A coil spring in a closed cylinder pushes on this end piece with up to 4 kN, while a 20 mm pull rod slides through it over a stroke of 133 mm. The cylinder's tube is 84 mm outside, with an M78 × 1.5 thread 18 mm deep in its end; the spring is 54 mm inside and 74 mm outside and rests on the inner face; the rod runs in a bronze bush of 20 × 26 × 20 mm; a rubber bellows with an 87 mm inner diameter folds over the tube's end. Air must pass as the rod moves, and a fitter must be able to tighten the piece from outside. With two cylinders in each robot, 1,200 are used a year.

Everything here is round, so the lid is turned from C45 and blackened.

It screws into the tube with 14 mm of thread and a 4 mm relief behind it. Over a 78 mm thread, 4 kN is a small load; the length is there to keep the lid square, because it guides the rod. An 8 mm flange seats on the tube's end. It is 84 mm across, flush with the tube, so the bellows folds over it without catching.

The bush is pressed in from outside, 20 mm deep. Beyond it the bore narrows to 22 mm: that stops the bush and clears the rod by 1 mm a side.

Two 5 mm holes on a 40 mm circle go right through. They take a pin spanner and afterwards let air pass. They lie inside the spring's 54 mm, so its end coil doesn't cover them.

CAD program (OpenSCAD, mm):

```openscad
// Balancer lid.

$fn = 192;

LEAD_IN = 1;
ROD_BUSH_OUTER = 26;
ROD_BUSH_WIDTH = 20;

RELIEF = 4;
CYLINDER_D = 84;
CYLINDER_THREAD = 78;
SCREW_END = 18;

HEIGHT = SCREW_END + 8;
BORE_D = 22;
SEAT_Z = HEIGHT - ROD_BUSH_WIDTH;
RELIEF_D = CYLINDER_THREAD - 2.5;
HOLE_D = 5;
HOLE_PCD = 40;
eps = 0.01;

// Places the children evenly on a pitch circle.
module circle_of(pcd, count, first = 0) {
    for (k = [0 : count - 1])
        rotate([0, 0, first + 360 * k / count])
            translate([pcd / 2, 0, 0])
                children();
}

// Outline of (radius, z) points; proud corners are chamfered, but for the groove's.
module balancer_lid() {
    rotate_extrude()
        polygon([
            // outside, from z = 0 up
            [CYLINDER_THREAD / 2 - LEAD_IN, 0],
            [CYLINDER_THREAD / 2, LEAD_IN],
            [CYLINDER_THREAD / 2, SCREW_END - RELIEF],
            [RELIEF_D / 2, SCREW_END - RELIEF],
            [RELIEF_D / 2, SCREW_END],
            [CYLINDER_D / 2, SCREW_END],
            [CYLINDER_D / 2, HEIGHT - LEAD_IN],
            [CYLINDER_D / 2 - LEAD_IN, HEIGHT],
            // inside, from the top down
            [ROD_BUSH_OUTER / 2 + LEAD_IN, HEIGHT],
            [ROD_BUSH_OUTER / 2, HEIGHT - LEAD_IN],
            [ROD_BUSH_OUTER / 2, SEAT_Z],
            [BORE_D / 2 + LEAD_IN, SEAT_Z],
            [BORE_D / 2, SEAT_Z - LEAD_IN],
            [BORE_D / 2, LEAD_IN],
            [BORE_D / 2 + LEAD_IN, 0]
        ]);
}

difference() {
    balancer_lid();

    // spanner holes and vents
    circle_of(HOLE_PCD, 2)
        translate([0, 0, -eps])
            cylinder(d = HOLE_D, h = HEIGHT + 2 * eps);
}
```
